A lift carries a magazine of lead-frame strips past the machine's track, slot by slot, and this part is what the magazine stands on. The datum is the magazine's middle, on its underside, with y to the rear. It is 240 mm wide, 86 deep and weighs 1.5 kg full. It arrives from a shelf that ends at y -47. Empty, it is set down on a slide with a notch 150 wide, through which your part must sink. Two 12 mm lift shafts with M5 threads end under it at (±45, 90); an 8 mm lead screw passes up at (0, 90). On top stand a back stop, with M4 threads at (±45, 47), and a clamp cylinder, with M4 threads at (-9, 61) and (9, 79). If the magazine's front edge catches, the lift presses with 400 N. One per machine, 40 a year.

Width comes from the notch: 140 mm leaves 5 a side, and the magazine overhangs by 50 at each end, where the slide takes it over. The front edge lies at y -43, only 4 from the shelf, so a magazine slides across without dropping. The plate is 8 thick. If the front edge catches, 400 N acts 133 from the shafts, and the section through their holes sees 400 x 133 / (111 x 8² / 6) = 45 MPa, which 6061-T6 aluminium carries easily. Under a full magazine, 15 N at 90, it bends only about 0.01, so the strips stay level with the track. Two M5 screws go down into the shafts, and four M4 come up into back stop and cylinder, all with sunk heads. A 10 mm hole clears the lead screw by 1. The outline and all holes are milled from plate, which is then anodised.

The part in OpenSCAD (millimetres):

```openscad
// Magazine fork. The magazine stands on z = 0, about the origin.

$fn = 96;
eps = 0.01;

// Two points opposite each other about (x, y).
function pair(across, along, x = 0, y = 0) =
    [[x - across / 2, y - along / 2], [x + across / 2, y + along / 2]];

// Diameters by screw size
CLEARANCE = [[3, 3.4], [4, 4.5], [5, 5.5], [6, 6.6], [8, 9], [10, 11], [12, 13.5], [16, 17.5]];
COUNTERBORE = [[3, 6], [4, 7.5], [5, 9.5], [6, 11], [8, 14], [10, 18], [12, 20], [16, 26]];
TRACK_Y = 300;
MAGAZINE = [240, 86, 68];
FORK_T = 8;
FORK_W = 140;
FORK_R = 4;
ELEVATOR_Y = 390;
BACK_STOP = [120, 8, 66];
CLAMP_Y = 370;
CYLINDER_HOLES = 18;  // compact cylinder, bore 16: holes apart

back_stop_y = (MAGAZINE[1] + BACK_STOP[1]) / 2;
ELEVATOR_SHAFTS = pair(90, 0, 0, ELEVATOR_Y - TRACK_Y);
BACK_STOP_SCREWS = pair(90, 0, 0, back_stop_y);
// Two of the four fixing holes, across the corners.
CYLINDER_SCREWS = pair(CYLINDER_HOLES, CYLINDER_HOLES, 0, CLAMP_Y - TRACK_Y);


// Places on a face that looks up.
module top(z, points) {
    for (p = points)
        translate([p[0], p[1], z])
            children();
}

// Places on a face that looks down.
module bottom(z, points) {
    for (p = points)
        translate([p[0], p[1], z])
            rotate([180, 0, 0])
                children();
}

// A hole down from z = 0.
module bore(d, depth) {
    translate([0, 0, -depth])
        cylinder(d = d, h = depth + eps);
}

// A clearance hole through the thickness, counterbored to the depth of head.
module sink(m, thickness, head) {
    bore(lookup(m, CLEARANCE), thickness + eps);
    bore(lookup(m, COUNTERBORE), head);
}

module outline() {
    offset(r = FORK_R)
        offset(delta = -FORK_R)
            translate([-FORK_W / 2, -MAGAZINE[1] / 2])
                square([FORK_W, MAGAZINE[1] / 2 + ELEVATOR_Y - TRACK_Y + 16]);
}

module fork() {
    difference() {
        translate([0, 0, -FORK_T])
            linear_extrude(height = FORK_T)
                outline();

        top(0, ELEVATOR_SHAFTS)
            sink(5, FORK_T, 5);
        top(0, [[0, ELEVATOR_Y - TRACK_Y]])
            bore(10, FORK_T + eps);  // for the lead screw
        bottom(-FORK_T, concat(BACK_STOP_SCREWS, CYLINDER_SCREWS))
            sink(4, FORK_T, 4);
    }
}

fork();
```
